A long ball screw turns inside a hollow rod and needs support at its free end.

The support sits on the screw's tip: 40 mm in diameter, 22 long from a 63 mm shoulder. A 66 mm washer is screwed against the tip's steel end and keeps it on. It runs in the rod's 68 mm bore, turning at up to 333 rpm while the rod slides past at up to 111 mm/s over 300 mm.

The screw weighs 15.7 kg and is held at its other end, so about 80 N rests here. Air must pass from one side to the other as the rod moves. There is a film of grease, and the inside may warm from 20 to 70 °C. The rod's bore must not be scored. Quantity: 120 a year.

With 80 N and light grease, a plain plastic bearing is enough. Acetal slides well on steel and will not score the bore. At this quantity it is turned from bar.

Heat sets the outside diameter. Acetal grows by about 67 × 0.00011 × 50 = 0.37 mm up to 70 °C. The bush is therefore 67.4 mm, 0.6 under the bore, and keeps about 0.2 mm when hot.

The bore is 39.92 mm, a light press on the tip. Warmth loosens that press, and then the washer keeps the bush in place. Its length is 21.7 mm against the tip's 22, so the washer clamps on steel and does not crush the plastic.

Three round notches, cut with an 8 mm tool on the rim, let air through. Both ends have 1 mm chamfers to start the bush on the tip and in the rod.

The model, in CadQuery:

```python
"""Tip bush."""

import cadquery as cq

LEAD_IN = 1
TIP_D, TIP_L = 40, 22
ROD_BORE = 68
TIP_PLAY, TIP_PRESS, TIP_NOTCH, TIP_NOTCHES = 0.6, 0.08, 8, 3  # the acetal bush grows by 0.37 when hot
TIP_BUSH_L = TIP_L - 0.3  # the end washer bears on steel

bush = (
    cq.Workplane("XY")
    .circle((ROD_BORE - TIP_PLAY) / 2)
    .circle((TIP_D - TIP_PRESS) / 2)
    .extrude(TIP_BUSH_L)
    .faces("|Z")
    .edges()
    .chamfer(LEAD_IN)
)

# air passes into the rod
notches = (
    cq.Workplane("XY")
    .polarArray(ROD_BORE / 2, 90, 360, TIP_NOTCHES)
    .circle(TIP_NOTCH / 2)
    .extrude(TIP_BUSH_L)
)

result = bush.cut(notches)
```
